Small free rollers round the rim let an omniwheel slide sideways. This part is the roller's core, and a rubber ring on it is the tread.

- Ring: nitrile O-ring, 9 mm bore, 2.5 mm cord. Fitted, it should measure 15 mm across. It must stay on without glue, so that students can replace it.
- Pin: steel, 2 mm across, loose in its pockets; the core turns on it.
- The core runs in a slot 4.6 mm wide.
- Load: up to 4 N on one roller, at low speed, on carpet.
- 72 are needed a year.

A pulley shape does the whole job: a groove for the ring and a plain bore for the pin. At 4 N the bore sees 4/(2 x 4) = 0.5 MPa, which printed PLA bears without a bush. It is printed solid, on one flank, in 0.1 mm layers.

The core is 12 mm across and 4 mm wide, which leaves 0.3 mm on each side in the slot. The bore is 2.3 mm, loose enough to turn freely on the pin.

The groove is a right-angled V. Its sides lean 45 degrees, so it prints without support, and they pinch the cord from both sides. The ring sits stretched from 9 to 10 mm inside, and that stretch holds it on. The tread stands 1.5 mm proud of the core, so only rubber meets the carpet.

The model, in build123d:

```python
"""Roller."""

import math
from build123d import *

ROLLER_D, ROLLER_W, ROLLER_BORE = 12, 4, 2.3
TYRE_BORE, TYRE_CORD = 10, 2.5  # O-ring 9 x 2.5, as it sits stretched on its roller
TYRE_R = (TYRE_BORE + TYRE_CORD) / 2
CUT = Mode.SUBTRACT

root = TYRE_R - TYRE_CORD / math.sqrt(2) + 0.1  # of a right-angled groove that the tyre beds into
with BuildPart() as roller:
    Cylinder(ROLLER_D / 2, ROLLER_W)
    with BuildSketch(Plane.XZ):
        Polygon((root + 0.3, -0.3), (root + 2, -2), (root + 2, 2), (root + 0.3, 0.3), align=None)
    revolve(axis=Axis.Z, mode=CUT)
    Cylinder(ROLLER_BORE / 2, ROLLER_W, mode=CUT)

result = roller.part
```
